Two fixed limit switches in a vacuum stage are worked by one piece on the carriage's side. Heights are from the line of its two M3 threads, which are 10 mm apart along the travel.
- Switch levers end in a round crown, 1.3 mm radius, lying 4.8 to 8.2 mm out from the carriage's side.
- Crown top: 0.1 mm below the line when free, trips at 2.8 below, must not go past 4.0 below.
- The crowns are 533.5 mm apart; the trips should come about 505 mm of travel apart.
- The far switch must stay pressed for 17 mm after its trip. Both levers are met at 16.7 mm/s, from either direction.
- Trip heights vary between switches, so the height must be adjustable by at least 0.5 mm each way. The two in one stage are picked as a pair whose trip heights lie within 0.3 mm.
- The carriage's table is 7.5 mm above the line, the tops of the switch cases 4.6 mm below.
- 200 a year, under 0.5 N at the lever.

Length sets where the switches trip. The crowns are 533.5 apart and the trips should be 505, so the piece must span about 28.5 mm at trip height. A flat 26 mm long before its corners are rounded, with a 40° ramp at each end, does that, since the lever trips with its crown about 1.3 mm beyond the corner. Overall it is 38 mm long, and the flat keeps the far switch pressed through its 17 mm.

The flat lies 3.5 mm below the screws: 0.7 past the trip and 0.5 short of the lever's limit. The ramps rise 5 mm, well above the free crown, so it always meets a slope; a 3 mm radius blends ramp into flat.

Two upright slots, 4.8 long for M3 screws, give 0.9 mm of setting either way. One setting serves both switches: with the flat 0.7 past one trip, it is 0.4 to 1.0 past the other, within the 1.2 that a lever allows after its trip. At 9 mm thick the striker covers the crown's full width. I mill the outline, ramps and slots from one side in 420 stainless, then face it to thickness.

The model, in build123d:

```python
"""Striker. Z runs out from the carriage's side; a ramp at each end presses a switch's lever down."""

from math import radians, tan
from build123d import *

CLEAR = {2.5: 2.9, 3: 3.4, 4: 4.5, 5: 5.5}
STRIKER_L = 38
STRIKER_H = 7
STRIKER_T = 9
STRIKER_HOLES = 10
STRIKER_SLOT = 4.8  # upright slots set the switches' travel by 0.9 either way
RAMP_H, RAMP_ANGLE, RAMP_R = 5, 40, 3
RAMP_L = RAMP_H / tan(radians(RAMP_ANGLE))
STRIKER_POINTS = [(s * STRIKER_HOLES / 2, 0) for s in (-1, 1)]

with BuildPart() as striker:
    with BuildSketch() as outline:
        half = [(STRIKER_L / 2 - RAMP_L, -STRIKER_H / 2), (STRIKER_L / 2, RAMP_H - STRIKER_H / 2), (STRIKER_L / 2, STRIKER_H / 2)]
        Polygon(*half, *[(-x, y) for x, y in reversed(half)], align=None)
        fillet(outline.vertices().group_by(Axis.Y)[0], RAMP_R)
        with Locations(*STRIKER_POINTS):
            SlotOverall(STRIKER_SLOT, CLEAR[3], rotation=90, mode=Mode.SUBTRACT)
    extrude(amount=STRIKER_T)

result = striker.part
```
